- The front panel of a plug-in power supply: carries mains inlet and two lamps, lets out warm air, ties the nose to the case.
- Datum: x forward from the panel's face, y right of centre, z up from the underside, mm.
- Inlet: snaps into a 27.4 x 20 hole at y 18.6, z 21.7; flange 31 x 25. A plug pushes it with 100 N.
- Lamps: 5 mm holes, heads 5.8.
- Latch leaf: passes through at y 39.3 to 40.3, z 13.3 to 27.3; must be stopped after 4.8 inward.
- Handle arms, welded on: outer faces y -39.68 and 40.48, x -15 to -1.4, up to z 11.5. Its lips pass below, up to z 5; they are 1 thick and bend up, at inside radius 1, from a floor whose top is at z 1.
- Hood, 0.8 thick: M3 at x -8.5, y 35 on top and x -7.5, z 27 at left.
- Case: floor top z 1, screw (-10.5, 18.6); right wall ends at x -44, thread x -39.5, z 34.2, pulled with 145 N.
- Vents at most 5 across.
- 60,000 a year.

One blank of 0.8 mild steel gives panel, right cheek, flanges and sill, so no joint lies between the inlet's hole and the screws to the case. It is pressed in a progressive die, welded to the handle and then painted, with its contact seats bare.

- The plug's push is the main load. Directly under the inlet a sill 16.8 wide turns back over the floor and is screwed down through a tapped collar.
- The cheek runs back to x -44 and takes the tie screw in a countersink.
- Top and left flanges lie inside the hood and carry collars for its screws.
- The latch slot's edge at y 34.4 stops the leaf after 4.8. It leaves a web of only 2.1 beside the inlet hole, the panel's weakest place.
- The lower edge starts at z 5.3 at the corners, over the handle's lips. Between the lips it runs at z 1.1, and its two corners there are chamfered 1 x 45°: square ones would cut 0.24 into the handle's inside bends, and the panel wouldn't seat.
- Hexagons, 3.55 across flats, fill the left half and a row below the inlet, but not the sheet round the lamps: about 800 mm² of opening.

The part in FreeCAD (millimetres):

```python
"""Front. Panel, right cheek, left and top flanges and sill, from one blank; its lower corners are notched for the handle's lips."""

import FreeCAD as App
import Part
from FreeCAD import Vector
from math import cos, radians, sin, tan

WIDTH, HEIGHT = 82.55, 40.1
SIDE = WIDTH / 2
NOSE = -44
BASE_T, SKIN_T, FRONT_R = 1.0, 0.8, 0.4  # the front bends at FRONT_R, base, cover and hood at their thickness
UNDER = HEIGHT - SKIN_T  # underside of cover and hood
LIP_Y = 37
SCREW_Y = 35
HOOD_SCREW_X = -8.5
SIDE_SCREW = (-7.5, 27)
FRONT_SCREWS = ((-10.5, -33.5), (-10.5, 33.5), (-37, 33.5))  # floor to the handle's feet
TIE_SCREW = (-39.5, 34.2)
THREAD, COLLAR_H, HEAD_D, HEAD_CONE, HEAD_HOLE = 3, 1.0, 5.5, 120, 3.6  # M3 in extruded collars, shallow countersunk heads
HEX_AF, HEX_PITCH, HEX_Z, HEX_ROWS = 3.55, 4.4, 4.7, 8
ROW = HEX_PITCH * sin(radians(60))
FRONT_HEX_Y = -38.4
FLANGE_X = -15
HANDLE_LIP = 5
LIPS = (2 * SKIN_T + BASE_T / 2 - SIDE, SIDE - SKIN_T - BASE_T / 2)  # they lie against the front's flange and cheek
SILL_Y = (8.2, 25)
INLET_Y = 18.6
INLET_Z = 21.7
INLET_CUT = (27.4, 20)
LAMP_D = 5.8
LAMP_HOLE = 5
LAMP_Z = HEX_Z + 7 * ROW
LAMPS = [FRONT_HEX_Y + k * HEX_PITCH for k in (1.5, 6.5)]
CORNER_VENTS = [(37.4, 9.7), (37.4, LAMP_Z)]
LEAF_T = 1.0
LEAF_W = 14
LEAF_Z = 20.3
LEAF_Y = SIDE - BASE_T  # its outer face lies on the right wall
LEAF_ROOT = -126
LATCH_SWING = 2.2
SLOT_Y = LEAF_Y - LEAF_T + LEAF_ROOT * tan(radians(LATCH_SWING))  # the slot's edge stops the leaf

# Each seat is the middle of a screw's head and the direction the screw points
HOOD_SEATS = [
    (Vector(HOOD_SCREW_X, SCREW_Y, HEIGHT), Vector(0, 0, -1)),
    (Vector(SIDE_SCREW[0], -SIDE, SIDE_SCREW[1]), Vector(0, 1, 0)),
]
SILL_SEATS = [(Vector(FRONT_SCREWS[0][0], INLET_Y, 0), Vector(0, 0, 1))]
TIE_SEAT = (Vector(TIE_SCREW[0], SIDE, TIE_SCREW[1]), Vector(0, -1, 0))

PLANES = {
    "XY": App.Rotation(),
    "YZ": App.Rotation(Vector(1, 1, 1), 120),
    "ZX": App.Rotation(Vector(1, 1, 1), 240),
}


def block(xs, ys, zs):
    """A box between two values on each axis."""
    size = [abs(b - a) for a, b in (xs, ys, zs)]
    return Part.makeBox(*size, Vector(min(xs), min(ys), min(zs)))


def bent(plane, middle, t, r, ends):
    """A strip of sheet: its middle line on the plane, inside radius r, between two ends along the normal."""
    points = [Vector(x, y, min(ends)) for x, y in middle]
    sides = [Vector(0, 0, 1).cross(b - a).normalize() for a, b in zip(points, points[1:])]
    corners = [
        (p, (a + b) * (t / 2 / (1 + a.dot(b))), a.cross(b).z)
        for p, a, b in zip(points, sides[:1] + sides, sides + sides[-1:])
    ]
    length = max(ends) - min(ends)
    outline = [p - mitre for p, mitre, _ in corners] + [p + mitre for p, mitre, _ in corners[::-1]]
    strip = Part.Face(Part.makePolygon(outline + outline[:1])).extrude(Vector(0, 0, length))
    for p, mitre, turn in corners[1:-1]:
        for s in (1, -1):
            middle_of_edge = p + mitre * s + Vector(0, 0, length / 2)
            edge = min(strip.Edges, key=lambda e: e.CenterOfMass.distanceToPoint(middle_of_edge))
            strip = strip.makeFillet(r if s * turn > 0 else r + t, [edge])
    strip.Placement = App.Placement(Vector(0, 0, 0), PLANES[plane])
    return strip


def collar(body, seats, depth, t):
    """Extruded, tapped holes in a sheet that lies so deep under each screw's head."""
    for head, inward in seats:
        sheet = head + inward * depth
        body = body.fuse(Part.makeCylinder((THREAD + t) / 2, t + COLLAR_H, sheet, inward))
        body = body.cut(Part.makeCylinder(THREAD / 2, t + COLLAR_H, sheet, inward))
    return body


def comb(u, v, columns, rows):
    return [(u + (k + i % 2 / 2) * HEX_PITCH, v + i * ROW) for i in rows for k in columns]


def hexagon(y, z, t):
    """A hexagonal prism through the panel, corners up and down."""
    radius = HEX_AF / 2 / sin(radians(60))
    angles = [radians(60 * i) for i in range(7)]
    outline = [Vector(0, y + radius * sin(a), z + radius * cos(a)) for a in angles[:6]]
    return Part.Face(Part.makePolygon(outline + outline[:1])).extrude(Vector(-t, 0, 0))


def disc(y, z, radius, t):
    """A round plug through the panel."""
    return Part.makeCylinder(radius, t, Vector(0, y, z), Vector(-1, 0, 0))


t, r = SKIN_T, FRONT_R
panel, cheek, left, top, sill = -t / 2, SIDE - t / 2, 1.5 * t - SIDE, UNDER - t / 2, BASE_T + 0.1

# Between the lips the lower corners are chamfered to clear the handle's inside bends
lower = block((-t, 0), (LIPS[0] + BASE_T / 2 + 0.15, LIPS[1] - BASE_T / 2 - 0.15), (sill, 10))
lower = lower.makeChamfer(
    1, [e for e in lower.Edges if e.BoundBox.ZMax < sill + 0.1 and e.BoundBox.YLength < 0.1]
)

front = bent("XY", [(FLANGE_X, left), (panel, left), (panel, cheek), (NOSE, cheek)], t, r, (HANDLE_LIP + 0.3, UNDER - 2.2))
front = front.fuse([
    bent("ZX", [(top, FLANGE_X + 2), (top, panel), (10, panel)], t, r, (left + 0.9, -left - 0.9)),
    bent("YZ", [(cheek, 10), (cheek, top), (LIP_Y, top)], t, r, (NOSE, FLANGE_X)),
    lower,
    block((FLANGE_X, -2), (left - t / 2, left + t / 2), (sill, 10)),
    block((NOSE, -2), (SIDE - t, SIDE), (0, 10)),
])

# Under the inlet a sill is screwed to the floor and takes the plug's push
front = front.cut(block((-t, 0), (SILL_Y[0] - 1.5 * t, SILL_Y[1] + 1.5 * t), (0, sill + t + r + 0.2)))
front = front.fuse(bent("ZX", [(5, panel), (BASE_T + t / 2, panel), (BASE_T + t / 2, FLANGE_X)], t, r, SILL_Y))
front = collar(front, SILL_SEATS, BASE_T, t)
front = collar(front, HOOD_SEATS, t, t)
front = front.cut([
    Part.makeCylinder(HEAD_HOLE / 2, t, *TIE_SEAT),
    Part.makeCone(HEAD_D / 2, 0, HEAD_D / 2 / tan(radians(HEAD_CONE / 2)), *TIE_SEAT),
])
front = front.removeSplitter()

# Honeycomb, cut short at the left and round the lamps
centres = comb(FRONT_HEX_Y, HEX_Z, range(18), [0]) + comb(FRONT_HEX_Y, HEX_Z, range(9), range(1, HEX_ROWS)) + CORNER_VENTS
vents = Part.makeCompound([hexagon(y, z, t) for y, z in centres])
vents = vents.cut([
    block((-t, 0), (FRONT_HEX_Y - 4.2, FRONT_HEX_Y + 0.8), (0, HEIGHT)),
    block((-t, 0), SILL_Y, (0, sill + 2 * t + r)),  # their lowest tips keep off the sill's bend
    *[disc(y, LAMP_Z, LAMP_D / 2 + 1, t) for y in LAMPS],
])
inlet = block(
    (-t, 0),
    (INLET_Y - INLET_CUT[0] / 2, INLET_Y + INLET_CUT[0] / 2),
    (INLET_Z - INLET_CUT[1] / 2, INLET_Z + INLET_CUT[1] / 2),
)
inlet = inlet.makeFillet(0.5, [e for e in inlet.Edges if e.BoundBox.XLength > t / 2])
front = front.cut([
    *vents.Solids,
    *[disc(y, LAMP_Z, LAMP_HOLE / 2, t) for y in LAMPS],
    inlet,
    block((-3, 0), (SLOT_Y, SIDE), (LEAF_Z - LEAF_W / 2 - 0.3, LEAF_Z + LEAF_W / 2 + 0.3)),
])

result = front
Part.show(result)
```
